A crank on the end of a 20 mm camshaft stretches a breaker's closing spring. It also moves a feeler that lets a flag show "charged". Distances run outward from a thrust washer on the shaft.

- The shaft ends at 19.5 mm. A 6 mm hole crosses it at 12.5 mm and, latched, points at the feeler.
- Spring: on a 16 mm pin, 42 mm from the shaft's axis. Its boss starts at 19.7 mm, its line of pull lies at 46 mm. Pull up to 1,430 N, torque up to 42 N m.
- Feeler: from 0.2 to 3.2 mm. It rides 25.5 mm from the axis during charging and 19.5 mm once latched. The drop starts 7 degrees before the latched position; dead centre lies 8 before it. Closing, the next half turn, lifts it gently.
- Latched, seen from the washer, the pin stands 100 degrees clockwise of the feeler. The shaft turns clockwise.
- The feeler's post reaches out to 5.6 mm. A freewheel's housing, 28 mm across and 66 mm from the shaft's axis, reaches out to 6.5 mm. Swing radius: 63 mm at most.
- 10,000 turns; 1,200 a year.

Crank and feeler cam are one piece, so the angle between the pin and the cam's drop is made in the machine and can't be assembled wrongly. The blank is cut from C45 plate; arm, cam and both seats are milled in one set-up, and the crank is zinc-plated.

The cam stands 7.5 mm high on the arm's inner side. That lets the arm sweep past the feeler and its post, which ends at 5.6 mm, and past the freewheel's housing with 1 mm to spare. Its radius falls from 25.5 to 19.5 mm over the last 7 degrees, just past dead centre, so the flag can't show "charged" too early.

The spring pulls well outside the arm: 1,430 N x 32.5 mm = 46 N m tries to tilt the pin. The arm is therefore 12 mm thick, to give the pressed-in pin a long seat.

A 6 mm cross pin through hub and shaft carries the torque. 42 N m over 20 mm is 2,100 N at each side, or 74 MPa in shear.

The model, in FreeCAD:

```python
"""Spring crank. With the step cam that works the charge flag.
z = 0 is the arm's outer face, 19.5 from the thrust washer, and z runs inward to the washer. Latched, +x points at the feeler."""

import math
import FreeCAD as App
import Part
from FreeCAD import Vector


def polar(radius, angle):
    return Vector(radius * math.cos(math.radians(angle)), radius * math.sin(math.radians(angle)), 0)


def heading(way):
    return math.degrees(math.atan2(way.y, way.x))


ZERO = Vector(0, 0, 0)
FLOAT = 0.2
CAM = Vector(69, 149, 0)
CAMSHAFT_D = 20
THROW, THROW_ANGLE, THROW_X, THROW_T = 42, 260, -76, 12
THROW_PIN = CAM + polar(THROW, THROW_ANGLE)
BOSS_BORE = 16
FLAG_LOBE, FLAG_NOTCH, FLAG_LEAD = 25.5, 19.5, 7  # the step cam on the spring crank; degrees from its edge to the latched position
DOWEL_D = 6
DOWEL_XS = (THROW_X + THROW_T / 2 + 1, 96)
FLAG_T = 2.5
FLAG_X = -54
FEELER_T = 3
FEELER_X = FLAG_X - FLAG_T - FLOAT - FEELER_T


def arm(a, radius_a, b, radius_b):
    """Two circles and the tangents between them."""
    way, flare = heading(b - a), math.degrees(math.acos((radius_a - radius_b) / (b - a).Length))
    a_left, a_right = a + polar(radius_a, way + flare), a + polar(radius_a, way - flare)
    b_left, b_right = b + polar(radius_b, way + flare), b + polar(radius_b, way - flare)
    edges = [
        Part.Arc(a_left, a - polar(radius_a, way), a_right).toShape(),
        Part.LineSegment(a_right, b_right).toShape(),
        Part.Arc(b_right, b + polar(radius_b, way), b_left).toShape(),
        Part.LineSegment(b_left, a_left).toShape(),
    ]
    return Part.Face(Part.Wire(edges))


def step_cam(notch, lobe, angle, lead):
    """Rises through the half turn that closes the breaker, dwells while the spring is charged, and falls as it is latched."""
    start = polar(notch, angle)
    ramp_middle = polar((notch - lobe) / 2, angle) + polar((notch + lobe) / 2, angle + 90)
    ramp = Part.Arc(start, ramp_middle, polar(-lobe, angle))
    rim_points = [polar(lobe, angle + turn) for turn in (180, 270, 360 - lead)]
    rim = Part.Arc(*rim_points)
    # the fall leaves the notch tangent to the ramp
    chord = rim_points[2] - start
    radius = chord.dot(chord) / (2 * chord.dot(polar(1, angle)))
    fall_middle = start + polar(radius, angle) + polar(radius, angle - 90)
    fall = Part.Arc(rim_points[2], fall_middle, start)
    return Part.Face(Part.Wire([ramp.toShape(), rim.toShape(), fall.toShape()]))


pin = THROW_PIN - CAM
cam_top = FEELER_X + FEELER_T + FLOAT - THROW_X

crank = arm(ZERO, FLAG_LOBE + 1, pin, 13).extrude(Vector(0, 0, THROW_T))
crank = crank.fuse(step_cam(FLAG_NOTCH, FLAG_LOBE, 0, FLAG_LEAD).extrude(Vector(0, 0, cam_top))).removeSplitter()
crank = crank.cut(Part.makeCylinder(CAMSHAFT_D / 2, cam_top + 2, Vector(0, 0, -1)))
crank = crank.cut(Part.makeCylinder(BOSS_BORE / 2, THROW_T + 2, pin - Vector(0, 0, 1)))
crank = crank.cut(Part.makeCylinder(DOWEL_D / 2, 60, Vector(-30, 0, DOWEL_XS[0] - THROW_X), Vector(1, 0, 0)))

result = crank
Part.show(result)
```
